The inner side of an animal's left hind thigh needs a soft filling, 40 a year, between the metal leg and a thin skin. The leg is 27 mm thick, symmetrical about its own plane, and runs 213 mm from hip axis to knee axis; the body's side wall stands 44 mm inward of that plane and ends 49.5 mm ahead of the hip axis, and the thigh swings behind it, from 12 to 58° rearward of hanging. A 15.8 mm thick shank folds at the knee between 48 and 142°, the skin covers everything from 92 mm below the hip to round the knee at 37.8 mm inner radius, and the filling is held by a hook-tape patch, 50 × 20 × 2.5 mm, centred 90 mm below the hip and 12 mm behind the leg's line.

Near the hip I cut the inner face flat, 30 to 32 mm from the leg's plane, which keeps it about 12 mm outside the line of the body's wall and still leaves 17 mm of foam over the metal. Lower down, liner and skin reach 46 mm, 2 mm past that line, but the wall ends ahead of the thigh: with the thigh 12° back, the liner's front edge stays about 15 mm behind it. The liner starts 58 mm below the hip, so the hip joint stays free.

Further down it rounds out into half a knee pad of about 37 mm radius, over which the skin can slide. Above the knee it is slimmer than the skin, so the skin lies loose there and can move as the leg folds. A slot lets the lever swing, and a shallow pocket takes the tape. For the shank the slot runs on to 165°, at 65 mm radius. If it ended at 136°, the shank would run from about 110° of fold into a web of foam in the crook of the knee, up to 10 mm thick. Folded to 142°, the shank's edge would enter that web 47 mm from the knee axis; there it lies 16 mm off its middle line, or 20° further round, at 162°. Half of the shank's thickness lies in the thigh's outer filling: I ask that piece's designer to carry the other half of the slot on to 165° too, at the same radius.

Self-skinning foam gives a closed surface without a separate cover. The hollow opens towards the leg, so a two-part mould is enough.

CAD program (build123d, mm):

```python
"""Left hind liner. The origin is on the hip axis, in the leg's plane: x runs down the leg to the knee, y to the left, away from the body, and z forward, the way the shank folds. Key 1 is a foreleg, -1 a hind leg."""

import functools
import math
from bisect import bisect
from itertools import accumulate
from build123d import *

THIGH = 213
KNEE_RANGE = (48, 156)
HIDE_T = 1.2
TAPE_T, TAPE_SIZE = 2.5, (50, 20)  # mated hook-and-loop tape
STOCKING_TOP = 92
THIGH_SLEEVE = {
    1: [(-20, 2, -2, 2), (-10, 18, -22, 22), (25, 36, -50, 50), (70, 50, -68, 54), (STOCKING_TOP, 52, -69, 52), (115, 52, -66, 50), (165, 48, -55, 47)],
    -1: [(-10, 2, -2, 2), (0, 18, -22, 22), (35, 34, -50, 46), (STOCKING_TOP, 46, -72, 41), (125, 46, -68, 36), (170, 41, -50, 35)]}
THIGH_FOLDS = {
    1: [(-3, 6, [(62, -60), (52, -10), (30, 35)]), (-2.5, 5, [(140, 45), (150, 5), (170, -25)])],
    -1: [(-3, 6, [(78, -55), (84, -10), (78, 35)]), (-3, 5, [(158, 35), (172, 0), (186, -22)]), (-2, 5, [(135, 35), (146, 0)])]}
KNEE_PAD = {1: 46, -1: 39}
LINER_TOP = 58
INNER_FLAT = {1: [(0, -28), (STOCKING_TOP, -32), (146, -39), (166, -60)], -1: [(0, -28), (STOCKING_TOP, -32), (112, -60)]}  # the line of the sleeve's flat inner face: x, y
THIGH_TAPE = (90, -12)
LEVER = 24
ROD_EYE = 15
THIGH_HALF = 13.5
THIGH_HUB = 35
SHANK_T = 15.8


def polar(r, angle):
    return r * math.cos(math.radians(angle)), r * math.sin(math.radians(angle))


def around(d, angles):
    return [polar(d / 2, a) for a in angles]


def rounds(places, d, z0, z1, plane=Plane.XY):
    """Cylinders between two heights: bosses, or holes if taken away."""
    return [plane * Pos(x, y, min(z0, z1)) * Solid.make_cylinder(d / 2, abs(z1 - z0)) for x, y in places]


def block(x0, x1, y0, y1, z0, z1):
    return Pos(min(x0, x1), min(y0, y1), min(z0, z1)) * Solid.make_box(abs(x1 - x0), abs(y1 - y0), abs(z1 - z0))


def spline(rows, measure):
    """A smooth curve through rows of numbers: the distances of the rows along it, and a function of that distance."""
    steps = [measure(a, b) for a, b in zip(rows, rows[1:])]
    run = [0, *accumulate(steps)]
    rates = [[(v - u) / h for u, v in zip(a, b)] for a, b, h in zip(rows, rows[1:], steps)]
    slopes = [rates[0], *([(p * k + q * h) / (h + k) for p, q in zip(a, b)] for a, b, h, k in zip(rates, rates[1:], steps, steps[1:])), rates[-1]]

    def at(s):
        k = min(max(bisect(run, s) - 1, 0), len(steps) - 1)
        t, h = (s - run[k]) / steps[k], steps[k]
        return [(1 + 2 * t) * (1 - t) ** 2 * a + t * (1 - t) ** 2 * h * p + t * t * (3 - 2 * t) * b + t * t * (t - 1) * h * q
                for a, b, p, q in zip(rows[k], rows[k + 1], slopes[k], slopes[k + 1])]
    return run, at


def resampled(rows, count):
    """So many points on the curve through the rows, as many between each two of them."""
    run, at = spline(rows, lambda a, b: 1)
    return [at(run[-1] * k / (count - 1)) for k in range(count)]


def half_ring(x, half, z0, z1, n=2, mid=None, count=24):
    """The left half of a section, from top to bottom in even steps."""
    mid = (z0 + z1) / 2 if mid is None else mid
    fine = [(x, half * abs(math.sin(t)) ** (2 / n), mid + ((z1 if t < math.pi / 2 else z0) - mid) * abs(math.cos(t)) ** (2 / n)) for t in (k * math.pi / 120 for k in range(121))]
    run, at = spline(fine, math.dist)
    return [at(run[-1] * k / count) for k in range(count + 1)]


def rings_of(rows, step, count, first=0, last=-1):
    run, at = spline(rows, lambda a, b: math.hypot(b[0] - a[0], max(abs(v - u) for u, v in zip(a[1:4], b[1:4]))))
    many = round((run[last] - run[first]) / step)
    return [half_ring(*at(run[first] + (run[last] - run[first]) * k / many), count=count) for k in range(many + 1)]


def bell(distance, width):
    return math.exp(-(distance / width) ** 2)


def fold_height(folds, x, z):
    height = 0
    for high, width, line in folds:
        if min(p[0] for p in line) - 3 * width < x < max(p[0] for p in line) + 3 * width:
            near = math.inf
            for (ax, az), (bx, bz) in zip(line, line[1:]):
                t = min(max(((x - ax) * (bx - ax) + (z - az) * (bz - az)) / ((bx - ax) ** 2 + (bz - az) ** 2), 0), 1)
                near = min(near, math.hypot(x - ax - t * (bx - ax), z - az - t * (bz - az)))
            height += high * bell(near, width)
    return height


def raised(rings, height):
    """Moves each point outward by height(point, rings from the nearer end). The end rings stay in their planes."""
    last, moved = len(rings) - 1, []
    for i, ring in enumerate(rings):
        row = [mirrored(ring[1]), *ring, mirrored(ring[-2])]
        onward = lambda k: rings[i + 1][k] - rings[i - 1][k] if 0 < i < last else Vector(0, 1, 0).cross(ring[0] - ring[-1])
        moved.append([p + onward(k).cross(row[k + 2] - row[k]).normalized() * height(p, min(i, last - i)) for k, p in enumerate(ring)])
    return moved


def mirrored(p):
    return Vector(p.X, -p.Y, p.Z)


def folded(rings, folds=(), relief=lambda x, y, z: 0, inset=0):
    """The half rings with folds and relief raised on them, less a skin as thick as the inset."""
    folds = [(high, width, resampled(line, 3 * len(line) - 2)) for high, width, line in folds]
    rings = raised([[Vector(*p) for p in ring] for ring in rings], lambda p, i: min(i, 2) / 2 * (fold_height(folds, p.X, p.Z) + relief(*p)))
    return raised(rings, lambda p, i: -inset) if inset else rings


def sculpted(*shape, **skin):
    """A solid lofted through folded half rings and their mirror images."""
    wires = []
    for half in folded(*shape, **skin):
        points = [*half[::-1], *map(mirrored, half[1:-1])]
        points = points[-2:] + points[:-2]  # the loft's seam lies clear of the parting plane
        wires.append(Wire([Edge.make_spline(points, periodic=True, parameters=list(range(len(points) + 1)))]))
    return Solid.make_loft(wires)


def row_at(rows, x):
    return [row[0] for row in rows].index(x)


@functools.cache
def thigh_form(end):
    """The sleeve above the stocking."""
    return sculpted(rings_of(THIGH_SLEEVE[end], 6, 20, 0, row_at(THIGH_SLEEVE[end], STOCKING_TOP)), THIGH_FOLDS[end])


@functools.cache
def knee_form(end):
    """The sleeve inside the stocking. It fills its top, and lies loose in it from there to the knee pad."""
    r, wide = KNEE_PAD[end] - 0.5, KNEE_PAD[end] - 4
    rows = [(x, half - less, z0 + less / 4, z1 - less) for (x, half, z0, z1), less in zip(THIGH_SLEEVE[end][row_at(THIGH_SLEEVE[end], STOCKING_TOP):], (0, 1.5, 12))]
    knee = [(THIGH + r * math.sin(t), wide * math.cos(t), -r * math.cos(t), r * math.cos(t)) for t in map(math.radians, (0, 22, 44, 64, 80))]
    return sculpted(rings_of(rows + knee, 6, 20), inset=HIDE_T)


def side_prism(points, y0, y1):
    """An outline in side view, from y0 to y1."""
    return Solid.extrude(Face(Wire.make_polygon([(x, y0, z) for x, z in points])), (0, y1 - y0, 0))


def beyond_flat(end):
    """All that lies nearer to the trunk than a left thigh sleeve's inner face."""
    return Solid.extrude(Face(Wire.make_polygon([(x, y, -150) for x, y in [*INNER_FLAT[end], (0, -60)]])), (0, 0, 300))


def thigh_room():
    """Room in a sleeve for the thigh, the lever's swing and the shank, whose slot ends at 165 degrees: folded to 142, its edge reaches 162 in the foam."""
    with BuildPart() as room:
        with BuildSketch(Plane.XZ):
            Circle(THIGH_HUB + 5.5)
            Polygon((0, -38), (180, -38), (THIGH, -26), (THIGH, 14.5), (48, 14.5), (20, 30), align=None)
            with Locations((THIGH, 0)):
                Circle(24)
        extrude(amount=THIGH_HALF, both=True)
        add(rounds([(THIGH, 0)], 2 * LEVER + ROD_EYE + 2, -SHANK_T / 2 - 1, SHANK_T / 2 + 1, Plane.XZ))
        add(side_prism([(THIGH, 0), *((THIGH + x, z) for x, z in around(130, range(KNEE_RANGE[0] - 18, KNEE_RANGE[1] + 10, 15)))], -SHANK_T / 2 - 1, SHANK_T / 2 + 1))
        with Locations((THIGH_TAPE[0], 0, THIGH_TAPE[1])):
            Box(TAPE_SIZE[0], 2 * (THIGH_HALF + TAPE_T), TAPE_SIZE[1])
    return room.part


@functools.cache
def inner_sleeve(end):
    with BuildPart() as sleeve:
        add([thigh_form(end), knee_form(end)])
        split(bisect_by=Plane.XZ)
        add([beyond_flat(end), block(-50, LINER_TOP, -100, 100, -100, 100), thigh_room()], mode=Mode.SUBTRACT)
    return sleeve.part


result = inner_sleeve(-1)
```
